Design the bearing hub on which a glass pane of 600 kg is turned by hand.

It is fixed in a 12.7 mm steel disc and ends flush with the disc's front face, which is the datum. The spindle runs in two sealed taper roller bearings 32009 (45 × 75 × 20, cup 15.5 wide), set back to back and tightened by a nut behind. The pane's weight of 5.9 kN acts 206 ahead of the datum.

Behind the datum there are 69 mm to the next boss, and the nut with the spindle's end takes 12.5 of them. Sideways, an index plunger leaves a radius of 53. Above, from 22 mm behind the datum on, the fixed index plate of the swing lies only 46.8 from the hub's axis. The pane must turn without wobble, as its edges are far out. 150 a year, used in all weathers.

Wobble falls as the bearings move apart, so the hub takes nearly all the length there is: 54 mm, which leaves 2.5 mm to the boss behind.

Each end has a seat 20 mm deep and 74.98 mm across, a light press fit for the cup. The bearing then lies flush with the hub's end. Between the seats the bore narrows to 68 mm, and the two shoulders, 3.5 mm high, hold the cups apart and take the nut's pull. The bearing middles are 34 mm apart. The pane's moment about the hub's middle, 5.9 × 0.233 = 1.4 kNm, loads them with about 40 kN each at most, since the back-to-back setting widens their true base.

I turn the hub from S355 with an outside of 88.9 mm, which leaves 7 mm round the cups and 2.3 mm to the index plate above. The seats are bored after the hub is welded into the disc. A 2 mm bevel at the front makes room for the weld.

The model, in build123d:

```python
"""Rotation hub."""

from math import acos, sin, tan
from build123d import *

TAPER = (45, 75, 20, 15.5)  # 32009: bore, outside, cone and cup widths
ROTATION_HUB = (88.9, 54)


def trace(corners, closed=True):
    """Lines through corners (u, v); a third number rounds that corner."""
    points, marks = [Vector(c[0], c[1]) for c in corners], []
    for k, (corner, here) in enumerate(zip(corners, points)):
        if len(corner) < 3 or not corner[2]:
            marks.append((here, None, here))
            continue
        back, on = (points[k - 1] - here).normalized(), (points[(k + 1) % len(points)] - here).normalized()
        half, r = acos(back.dot(on)) / 2, corner[2]
        marks.append((here + back * (r / tan(half)), here + (back + on).normalized() * (r / sin(half) - r), here + on * (r / tan(half))))
    edges = []
    for k, (start, middle, end) in enumerate(marks):
        if middle is not None:
            edges.append(Edge.make_three_point_arc(start, middle, end))
        following = marks[(k + 1) % len(marks)][0]
        if (closed or k < len(marks) - 1) and (following - end).length > 1e-5:
            edges.append(Edge.make_line(end, following))
    return Wire(edges)


def half_section(*corners):
    """The (radius, z) outline of a round piece."""
    return Plane.XZ * Face(trace(corners))


r, length, seat, deep = ROTATION_HUB[0] / 2, ROTATION_HUB[1], (TAPER[1] - 0.02) / 2, TAPER[2]
with BuildPart() as p:  # a seat for a 32009 cup at each end
    revolve(half_section((r - 2, 0), (r, 2), (r, length - 1), (r - 1, length), (seat + 0.5, length), (seat, length - 0.5), (seat, length - deep),
                         (34, length - deep), (34, deep), (seat, deep), (seat, 0.5), (seat + 0.5, 0)), Axis.Z)

result = p.part
```
